The pressed back plate of a busbar joint has raw, open ends. A trim must close each end and partly cover two earth screws beyond it. Datum: x from the joint plane, y backward, z from the centre line, in mm.

- Plate: 0.9 thick, ends at x = 95.5, rear face at y = 18.4; its front lies on a steel back strap.
- Its two beads: z = ±40.5 to ±47.3, crest at y = 23, corners of radius 2.5, with a bend of radius 1 at the foot.
- Peg holes: 3.2 across at (90.5, ±20). They open into the joint's sealed room, which must stay IP55.
- Notch in each skirt: x = 86.8 to 91.4, with its catching edge at y = 16, open forward.
- Earth screw heads: 7.6 across at (100, ±33.5), rear at y = 19.2.
- Room: inside z = ±50 where y is below 9, as the front cover's trim lies there; x up to 115.
- Fitted by hand from behind, without tools; flame-retardant.
- 10,000 a year.

A snap-on moulding suits a part that hides edges and carries no load. PC-ABS V0 is tough enough for the clips and gives a clean white face.

A flat bar crosses the plate's end, and a cap 1.1 to 1.4 mm thick, as its walls have draft, fits over each bead with 0.1 to 0.2 mm to spare. Two 3 mm pegs locate the bar. They have 0.2 mm of play and don't seal their holes, so the bar must be bedded in sealant that closes them. From each cap an arm runs forward along the skirt, with a barb 4 mm wide that bites 0.5 mm behind the notch's edge. The barb's 2 mm ramp lets it ride over the sheet when pushed on.

Beyond the plate a thin lip, 1.1 mm thick, reaches to x = 102 and passes 0.2 mm behind the earth screws' heads. The trim also has two pockets under the lip, so that its bar clears those heads as well. The lip's edge has two notches.

The model, in CadQuery:

```python
"""Back trim."""

import math
import cadquery as cq

THICK = 20
DEPTH = 27.5
FRONT = -THICK / 2
DRAFT, GAP = 0.6, 0.2                   # on moulded walls; play between mouldings
SLOPE = math.tan(math.radians(DRAFT))
SHUT_OFF = 3.5                          # degrees, where the halves of a mould slide shut on each other
BACK_STRAP_T = 1.5
BACK_Y = FRONT + DEPTH - BACK_STRAP_T   # the face on which the earth screws' washers lie
EARTH_SCREW = (100, 33.5)
M4_HEAD = 7.6
M4_HEAD_H = 2.2
M4_WASHER = (9, 4.3, 1)                 # DIN 6796: outside, bore, thickness
PLATE_T = 0.9
BEND_R = 1
UNIT_X = 95.5
PLATE_Y = (FRONT + DEPTH + PLATE_T, FRONT + DEPTH)          # the back plate bears on the back strap
PLATE_BEAD, PLATE_CREST, PLATE_R = (40.5, 47.3), 23, 2.5
PLATE_APRON = (16, 6)
TRIM_X, TRIM_WALL, TRIM_FIT = (87, 97), 1.4, 0.1
TRIM_END, TRIM_R = 102, 1
CAP_CLEAR = TRIM_FIT + SLOPE * (UNIT_X + TRIM_FIT - TRIM_X[0])          # round a bead, at the open end of a cap
LIP_T = 1.1
LIP_Y = BACK_Y + M4_WASHER[2] + M4_HEAD_H + GAP             # the back trim's lip passes over the earth screws
HEAD_ROOM_X = TRIM_X[1] - TRIM_R        # under that lip, a pocket clears each of their heads
LIP_NOTCHES = [(18, 25.5), (-6, 1)]
PEG_X, PEG_Z, PEG_D = 90.5, 20, 3       # two pegs locate a trim
BARB_H, BARB_W, BARB_LAND, BARB_LEAD = 0.5, 4, 0.5, 2       # two barbs hold it behind the skirts
FAR = 200                               # for cuts that go right through


def mid(span):
    return (span[0] + span[1]) / 2


def size(span):
    return abs(span[1] - span[0])


def about(centre, width):
    return centre - width / 2, centre + width / 2


def pad(x, y, z):
    """A moulded block or pocket that stands on y[0] and narrows by its draft toward y[1]."""
    plane = cq.Plane((mid(x), y[0], mid(z)), (1, 0, 0), (0, y[1] - y[0], 0))
    return cq.Workplane(plane).rect(size(x), size(z)).extrude(size(y), taper=DRAFT)


def core(x, y, z):
    """A cored passage that opens at x[0] and narrows by its draft toward x[1]."""
    plane = cq.Plane((x[0], mid(y), mid(z)), (0, 1, 0), (x[1] - x[0], 0, 0))
    return cq.Workplane(plane).rect(size(y), size(z)).extrude(size(x), taper=DRAFT)


def block(x, y, z):
    return cq.Workplane("XY").box(size(x), size(y), size(z)).translate((mid(x), mid(y), mid(z)))


def cap(x, y, z, radius):
    """A block that stands on y[0], is rounded along its crest at y[1], and has a blended rim at its end x[1]."""
    return (
        pad(x, y, z)
        .faces(">Y").edges("|X").fillet(radius)
        .faces(">X").edges("not <Y").fillet(TRIM_R)
    )


def bead_room():
    """The inside of a trim's upper cap, from its crest to the tip of its arm."""
    face, foot, length = PLATE_Y[0], PLATE_BEAD[0], (TRIM_X[0], UNIT_X + TRIM_FIT)
    deep = (PLATE_APRON[1] - CAP_CLEAR, PLATE_CREST + CAP_CLEAR)
    room = (
        core(length, deep, (foot - CAP_CLEAR, PLATE_BEAD[1] + CAP_CLEAR))
        .faces(">Y").edges("not |Z").fillet(PLATE_R)
    )
    bend = (                                                # clears the bend at the foot of the bead
        cq.Workplane("YZ", origin=(length[0], 0, 0))
        .polyline([(face, foot), (face, foot - BEND_R), (face + BEND_R, foot)]).close()
        .extrude(size(length))
    )
    return room.union(bend)


def arm_room():
    """The inside of its arm, from the tip to the face of the barb."""
    (notch, tip), clear = PLATE_APRON, CAP_CLEAR + GAP
    return (TRIM_X[0] - 1, UNIT_X + clear), (tip, notch - GAP), (PLATE_BEAD[1] - 2 * TRIM_WALL, PLATE_BEAD[1] + clear)


def arm_end():
    """The x at which the tip of a cap's arm ends."""
    return UNIT_X - size((PLATE_Y[1], PLATE_APRON[1])) * math.tan(math.radians(SHUT_OFF))


def trim():
    """A bar across the end of the back plate, with two pegs, and a cap over each bead whose arm clips into the skirt's notch."""
    floor, bead = PLATE_Y, PLATE_BEAD
    grow, (tip, catch) = TRIM_FIT + TRIM_WALL, arm_room()[1]
    barb_z, arm_z = bead[1] - BARB_H, bead[1] + BARB_H
    beyond_arm = (                                          # the arm narrows toward its tip
        cq.Workplane("XY")
        .polyline([(UNIT_X, floor[1]), (arm_end(), tip), (FAR, tip), (FAR, floor[1])]).close()
        .extrude(FAR, both=True)
    )
    barb = (                                                # the barb and its lead-in
        cq.Workplane("YZ", origin=(TRIM_X[0], 0, 0))
        .polyline([(catch, arm_z), (catch, barb_z), (catch - BARB_LAND, barb_z), (catch - BARB_LAND - BARB_LEAD, arm_z)]).close()
        .extrude(BARB_W)
    )
    pegs = (
        cq.Workplane("XZ", origin=(0, floor[0], 0))
        .pushPoints([(PEG_X, PEG_Z), (PEG_X, -PEG_Z)])
        .circle(PEG_D / 2)
        .extrude(size(floor) - TRIM_FIT)
    )
    return (
        cap(
            (TRIM_X[0] - 1, TRIM_X[1]),
            (tip, PLATE_CREST + grow),
            (bead[0] - grow - SLOPE * size((tip, floor[0])), bead[1] + grow),
            PLATE_R + TRIM_WALL,
        )
        .cut(block((0, TRIM_X[0]), (0, FAR), (0, FAR)))
        .union(block(TRIM_X, (floor[0], floor[0] + grow), (0, bead[0] - BEND_R)))
        .cut(bead_room())
        .cut(pad(*arm_room()))
        .cut(block((0, UNIT_X + TRIM_FIT), (floor[0], tip), (0, mid(bead))))
        .cut(beyond_arm)
        .union(barb)
        .mirror("XY", union=True)
        .union(pegs)
    )


bar = (
    trim()
    .union(block((UNIT_X - LIP_T, TRIM_X[1]), (LIP_Y, LIP_Y + LIP_T), about(0, 2 * (PLATE_BEAD[0] - BEND_R))))
    .union(block((UNIT_X + GAP, TRIM_END), (LIP_Y, LIP_Y + LIP_T), about(0, 2 * PLATE_BEAD[0])))
)
for notch in LIP_NOTCHES:
    bar = bar.cut(block((TRIM_X[1] + 0.5, FAR), (0, FAR), (-notch[0], -notch[1])))
for z in (EARTH_SCREW[1], -EARTH_SCREW[1]):
    bar = bar.cut(block((HEAD_ROOM_X, TRIM_END), (PLATE_Y[0], LIP_Y), about(z, M4_HEAD)))

result = bar
```
